The main winding lies straight across 220 V, 50 Hz and makes the two-pole field of a 2.2 kW motor. It carries about 10 A for hours, in a closed body in rooms of up to 40 °C.

It uses 16 of the core's 24 slots: those 7.5°, 22.5°, 37.5° and 52.5° above and below horizontal, on both sides. The core is 120 mm long and takes 6.0 mWb per pole. Each lined slot offers 92 mm², through a mouth 2.6 mm wide; the conductor must fill less than half of that.

From each end face of the core, the auxiliary winding's end turns fill radii of 41 to 54 mm, between 16 and 30 mm out. Insulating film 0.35 mm thick goes between the two windings. Earthed iron begins at a radius of 67 mm, and 34 mm beyond the rear face. We build 20,000 motors a year.

The flux sets the turns. The winding factor is the mean cosine of the four slot angles, 0.83, so 220 V / (4.44 x 50 Hz x 0.83 x 6.0 mWb) gives 199. I use 200: two groups of four concentric coils, 25 turns each.

The conductor is two enamelled copper wires of 1.06 mm in hand. They bend more easily into the slots than one 1.5 mm wire with the same copper. At 10 A they carry 10 / (2 x 0.88 mm²) = 5.7 A/mm², and they fill 48% of the lined slot.

The auxiliary end turns need the space near the bore. The main coil sides therefore turn outward just beyond the core, and their end turns form rings between radii of 54.5 and 63.5 mm. These end 30 mm from the core, which leaves about 3.5 mm to the iron around them and 4 mm behind. Varnish bonds the finished coils, so that they don't chafe as the field shakes them.

The model, in CadQuery:

```python
"""Main winding, about the motor's axis X. The core's front face is at x = 77, its rear face at x = 197."""

import math
import cadquery as cq

CORE_X = 77
CORE_L = 120
SLOTS = 24
SLOT_TOP = 38.7
SLOT_CENTRE = 49.6
SLOT_R = 4.3
LINER_T = 0.25
WEDGE_T = 1
TURNS_L, AUX_TURNS, MAIN_TURNS = 30, (16, 41, 54), (3.5, 54.5, 63.5)
PAPER_X = AUX_TURNS[0] - 1
CORE_X1 = CORE_X + CORE_L
SLOT_ANGLES = [360 * (k + 0.5) / SLOTS for k in range(SLOTS)]
AUX_ANGLES = [a for a in SLOT_ANGLES if 60 < a % 180 < 120]


def polar(r, angle):
    return r * math.cos(math.radians(angle)), r * math.sin(math.radians(angle))


def lean(depth, angle):
    return depth * math.tan(math.radians(angle))


def slot(plane, inset, top):
    """A stator slot between parallel teeth, lying along the first axis."""
    r = SLOT_R - inset
    u, v = polar(r, 90 + 180 / SLOTS)
    half = v - lean(SLOT_CENTRE + u - top, 180 / SLOTS)
    return (
        plane.moveTo(top, -half)
        .lineTo(SLOT_CENTRE + u, -v)
        .threePointArc((SLOT_CENTRE + r, 0), (SLOT_CENTRE + u, v))
        .lineTo(top, half)
        .close()
    )


def at_both_ends(shape):
    """A shape drawn at the core's rear end, and its twin at the front end."""
    return shape.union(shape.mirror("YZ", (CORE_X + CORE_L / 2, 0, 0)))


angles = [a for a in SLOT_ANGLES if a not in AUX_ANGLES]
reach = PAPER_X

gap, r0, r1 = MAIN_TURNS  # each winding's end turns swell where the other's thin out; drawn as even rings
side = slot(
    cq.Workplane("YZ", origin=(CORE_X - reach, 0, 0)), 0.04 + LINER_T, SLOT_TOP + WEDGE_T
).extrude(CORE_L + 2 * reach)
bend = (
    cq.Workplane("XY")
    .box(reach - gap - 1.5, r1 - 3 - 46, 6.4, centered=(False, False, True))
    .translate((CORE_X1 + gap + 1, 46, 0))
)
side = side.union(at_both_ends(bend))

ring = (
    cq.Workplane("XY")
    .moveTo(CORE_X1 + (gap + TURNS_L) / 2, (r0 + r1) / 2)
    .rect(TURNS_L - gap, r1 - r0)
    .revolve(360, (0, 0, 0), (1, 0, 0))
    .edges("%CIRCLE")
    .fillet(3)
)
result = at_both_ends(ring)
for a in angles:
    result = result.union(side.rotate((0, 0, 0), (1, 0, 0), a))
```
